At the heart of a universal joint that rocks 5° either way at 3,000 rpm, four bearings sit at right angles round one centre and need a common spider to run on. In each, measured outward from that centre, the cup's mouth is at 14 mm, a two-lip seal for a 15 mm shaft fills 14 to 17 mm, 25 needles of 2 x 9.8 mm roll in an 18.1 mm race with their middle at 23 mm, and the face of a thrust washer, slotted to let grease past the arm's end, lies at 28 mm, where about 0.02 mm of play is wanted. Every bearing takes 9.8 kN sideways at peak torque, grease pumped in at the end of one arm, through an M6 nipple that reaches in to 26.1 mm from the centre, must reach all four, and the yearly need is 12,000.

Needles running directly on the arms call for a hard surface over a tough core. The cross is therefore forged in 16MnCr5, carburised to 60 HRC and ground on trunnions and seal seats.

The race less two needles leaves 14.1 mm; the trunnions are 14.05 mm, for 0.05 mm of play while the cup is loose. Its press fit in the fork, 0.04 mm tight, shrinks the race by about 0.02 mm and leaves 0.03 mm. Over opposite tips the cross measures 55.96 mm, which gives the 0.02 mm at each end.

The highest bending is where the 15 mm seal seat meets its shoulder, 13 mm from the centre: 9.8 kN x 9.95 mm on a section drilled 4 mm gives 296 MPa. A 0.6 mm radius eases that corner, and the shoulder stays 1 mm clear of the cup.

Two 4 mm drillings cross in the middle and link all four arms. Each ends in a 7 mm pocket that stores grease at the tip and clears the nipple's 6 mm end by 0.5 mm all round.

The part in FreeCAD (millimetres):

```python
"""Cross."""

import FreeCAD as App
import Part
from FreeCAD import Vector

QUENCH_R = 0.6
DRILL_POINT = 0.3
CUP_TOP = 32
CUP_MOUTH = 14
CUP_FLOOR, TRUNNION_D, TIP_CHAMFER = 28.5, 14.1, 0.5
PLAY = 0.05
END_PLAY = 0.04
WASHER_T = 0.5
SEAT_D, CUP_SEAL_D, CUP_SEAL_W = 15, 21, 3  # an SD sealing ring for needle bearings
SHOULDER, SEAT_END = 13, 16.2  # the seal's seat
ARM_D, BOSS_D, BOSS_T = 19, 30, 21
DUCT_D, POCKET_D, POCKET_DEPTH = 4, 7, 6  # grease ways
RACE_AT = CUP_MOUTH + CUP_SEAL_W
TRUNNION_TIP = CUP_FLOOR - WASHER_T - END_PLAY / 2
ARMS = [90 * k for k in range(4)]  # turns about X
EDGE_R = 2
ROOT_R = 4
STOCK = 1.5

O, X, Y, Z = Vector(0, 0, 0), Vector(1, 0, 0), Vector(0, 1, 0), Vector(0, 0, 1)


def turned(corners):
    """A solid of revolution. Corners are (radius, z) about Z."""
    points = [Vector(x, 0, z) for x, z in corners]
    return Part.Face(Part.makePolygon(points + points[:1])).revolve(O, Z, 360)


def edges_at(shape, z):
    """The edges that lie at height z."""
    return [e for e in shape.Edges if all(abs(v.Z - z) < 1e-6 for v in e.Vertexes)]


def cross_forging():
    """Four round arms on a flattened ball, parted on YZ."""
    end, r, root = TRUNNION_TIP + STOCK / 2, TRUNNION_D / 2 + STOCK, SHOULDER - EDGE_R
    arm = turned([(0, root), (ARM_D / 2, root), (ARM_D / 2, CUP_MOUTH), (r, CUP_MOUTH + ROOT_R), (r, end), (0, end + STOCK)])
    arm = arm.makeFillet(EDGE_R, edges_at(arm, end))

    # the ball's poles lie on X and its seam runs between two arms
    ball = Part.makeSphere(BOSS_D / 2).rotated(O, Y, 90).rotated(O, X, 45)
    forging = ball.multiFuse([arm.rotated(O, X, angle) for angle in ARMS])

    # the creases between the ball and the arms
    creases = [e for e in forging.Edges if root < e.CenterOfMass.Length < SHOULDER]
    forging = forging.makeFillet(EDGE_R, creases)
    return forging.common(Part.makeBox(BOSS_T, 2 * CUP_TOP, 2 * CUP_TOP, Vector(-BOSS_T / 2, -CUP_TOP, -CUP_TOP)))


r, floor = (TRUNNION_D - PLAY) / 2, TRUNNION_TIP - POCKET_DEPTH

# shoulder, seal seat, trunnion and grease pocket
turning = turned([(CUP_SEAL_D / 2, SHOULDER), (SEAT_D / 2, SHOULDER), (SEAT_D / 2, SEAT_END), (r, RACE_AT),
                  (r, TRUNNION_TIP - TIP_CHAMFER), (r - TIP_CHAMFER, TRUNNION_TIP), (POCKET_D / 2, TRUNNION_TIP),
                  (POCKET_D / 2, floor), (0, floor - DRILL_POINT * POCKET_D), (0, CUP_TOP), (CUP_SEAL_D / 2, CUP_TOP)])
turning = turning.makeFillet(QUENCH_R, [min(edges_at(turning, SHOULDER), key=lambda e: e.Length)])

cross = cross_forging()
for angle in ARMS:
    cross = cross.cut(turning.rotated(O, X, angle))

duct = Part.makeCylinder(DUCT_D / 2, 2 * CUP_TOP, Vector(0, 0, -CUP_TOP))
for angle in ARMS[:2]:
    cross = cross.cut(duct.rotated(O, X, angle))

result = cross
Part.show(result)
```
